Shaft for a 750 W servo motor, 50,000 a year. Datum: mounting face z = 0, positive to the rear.

- Output: 19 h6 to z = −35, 6 × 6 × 22 key, M5 end thread.
- Lip seal for a 20 mm shaft, z = −2.8 to 2.2.
- Front bearing, bore 20, z = 4 to 16, fitted from the output end and held both ways; a 1.2 mm circlip for 20 mm shafts is available.
- Rotor core, bore 22, z = 24.5 to 64.5, with an inward tongue 2.9 wide and 1.3 high; a 1.5 mm ring of bore 22.2 at each end. All fitted from the rear.
- Rear bearing, bore 15, z = 75 to 84.
- Encoder hub, bore 8, around z = 92 to 99; it slides for setting and is locked by a radial screw.
- 392 N across at z = −17.5, 147 N along, 7.1 N m, 6000 rpm.

Everything slides on from one end or the other, so the diameters fall both ways from a 25 mm collar at z = 16 to 23. The collar stops the front bearing on one side and the core's ring on the other.

The seal's land is 19.9 mm, so the front bearing passes over it without scratching it. The land is hardened, then plunge-ground, since the spiral left by turning would pump past the lip; the seats are ground too. Bearing seats are 0.012 mm tight, and the core's seat 0.03.

The circlip groove is 19 mm across. Bending there is 392 × 21.5 / 673 = 12.5 MPa before the notch effect, so plain C45 bar is ample. It is turned, then milled.

A groove 3 wide and 1.4 deep takes the core's tongue and runs out over the 18 mm step behind, so the core can be pushed on. The 7.98 mm stub lets the hub slide, and its flat keeps the screw's burr off the sliding diameter. Keyway, groove and flat share one direction.

CAD program (CadQuery, mm):

```python
"""Shaft. Origin in the plane of the mounting face; both keyways and the flat for the disc hub look along x."""

import math
import cadquery as cq

PITCH = {2.5: 0.45, 3: 0.5, 4: 0.7, 5: 0.8}
CORE_DRAFT = 3.5
SEAL_BORE = 20
FRONT_BEARING = (20, 27, 42, 12)    # 6004 ZZ C3: bore, inner ring, outside, width
REAR_BEARING = (15, 20.4, 32, 9)    # 6002 ZZ: bore, inner ring, outside, width
STACK = 40
CORE_KEY = (3, 1.4)
RING_T = 1.5
SHAFT_D, SHAFT_OUT, SHAFT_STEP, SHAFT_CHAMFER = 19, 35, 4, 0.5
SEAL_LAND_D = SEAL_BORE - 0.1       # within 20 h11, for a DIN 3760 seal; the front bearing passes over it without touching
KEY_W = 6
KEYWAY_L = 25
KEYWAY_DEPTH = 3.5
KEYWAY_W = KEY_W - 0.02             # P9
END_TAP, END_TAP_L, END_CENTRE_D = 5, 10, 6.4
SHAFT_CLIP = (19, 1.2, 1.3)         # DIN 471 20: groove, thickness, groove width
COLLAR_D, CORE_BORE, SHOULDER_D, STUB_D = 25, 22, 18, 8
BEARING_FIT, CORE_FIT, HUB_PLAY = 0.012, 0.03, 0.02
STUB_FLAT, STUB_CENTRE_D = (0.5, 7.5), 3  # depth and length of the flat; centre hole
Z_FRONT_BEARING = 4
Z_COLLAR = Z_FRONT_BEARING + FRONT_BEARING[3]
Z_STACK = 24.5
Z_STACK_END = Z_STACK + STACK
Z_REAR_BEARING = 75
Z_WAVE = Z_REAR_BEARING + REAR_BEARING[3]
Z_STUB_END = 99


def lean(height, angle=CORE_DRAFT):
    """The height times the tangent of the angle; here it gives the depth of the rear centre hole from its radius."""
    return abs(height) * math.tan(math.radians(angle))


def shaft_steps():
    """Diameter and rear end of each step of the shaft, from the output end."""
    return [(SHAFT_D, -SHAFT_STEP), (SEAL_LAND_D, Z_FRONT_BEARING), (FRONT_BEARING[0] + BEARING_FIT, Z_COLLAR), (COLLAR_D, Z_STACK - RING_T),
            (CORE_BORE + CORE_FIT, Z_STACK_END + RING_T + 1), (SHOULDER_D, Z_REAR_BEARING), (REAR_BEARING[0] + BEARING_FIT, Z_WAVE + 1),
            (STUB_D - HUB_PLAY, Z_STUB_END)]


def shaft_profile():
    """The shaft's outline as (radius, z), with a chamfer wherever something is slid or pressed on."""
    (out, z0), (land, z1), (front, z2), (collar, z3), (core, z4), (shoulder, z5), (rear, z6), (stub, z7) = [(d / 2, z) for d, z in shaft_steps()]
    c = SHAFT_CHAMFER
    return [(out - c, -SHAFT_OUT), (out, c - SHAFT_OUT), (out, z0), (land, z0 + 1), (land, z1), (front, z1 + c), (front, z2), (collar, z2), (collar, z3),
            (core, z3), (core, z4 - 1), (core - 0.3, z4), (shoulder, z4), (shoulder, z5), (rear, z5), (rear, z6 - c), (rear - c, z6), (stub, z6),
            (stub, z7 - 0.3), (stub - 0.3, z7)]


groove_d, _, groove_w = SHAFT_CLIP
shaft = (
    cq.Workplane("XZ")
    .polyline([(0, -SHAFT_OUT), *shaft_profile(), (0, Z_STUB_END)])
    .close()
    .revolve(360, (0, 0, 0), (0, 1, 0))
)

clip_groove = (
    cq.Workplane("XY", origin=(0, 0, Z_FRONT_BEARING))
    .circle(COLLAR_D / 2)
    .circle(groove_d / 2)
    .extrude(-groove_w)
)
keyway = (
    cq.Workplane("YZ", origin=(SHAFT_D / 2 - KEYWAY_DEPTH, 0, -SHAFT_OUT))
    .slot2D(2 * KEYWAY_L, KEYWAY_W, 90)
    .extrude(KEYWAY_DEPTH)
)
core_keyway = (
    cq.Workplane("YZ", origin=(CORE_BORE / 2 - CORE_KEY[1], 0, (Z_STACK + Z_REAR_BEARING) / 2))
    .slot2D(Z_REAR_BEARING - Z_STACK + CORE_KEY[0], CORE_KEY[0], 90)
    .extrude(2 * CORE_KEY[1])
)
stub_flat = (
    cq.Workplane("XY", origin=(STUB_D / 2, 0, Z_STUB_END - STUB_FLAT[1]))
    .box(2 * STUB_FLAT[0], STUB_D, STUB_FLAT[1], centered=(True, True, False))
)
shaft = shaft.cut(clip_groove).cut(keyway).cut(core_keyway).cut(stub_flat)

shaft = (
    shaft
    .faces("<Z").workplane(origin=(0, 0, -SHAFT_OUT))
    .cskHole(END_TAP, END_CENTRE_D, 60, depth=END_TAP_L)
    .faces("<Z").workplane(origin=(0, 0, -SHAFT_OUT))
    .hole(END_TAP - PITCH[END_TAP], END_TAP_L + 3 * PITCH[END_TAP])
)

centre_depth = lean(STUB_CENTRE_D / 2, 60)
stub_centre = cq.Solid.makeCone(0, STUB_CENTRE_D / 2, centre_depth, cq.Vector(0, 0, Z_STUB_END - centre_depth))

result = shaft.cut(cq.Workplane(obj=stub_centre))
```
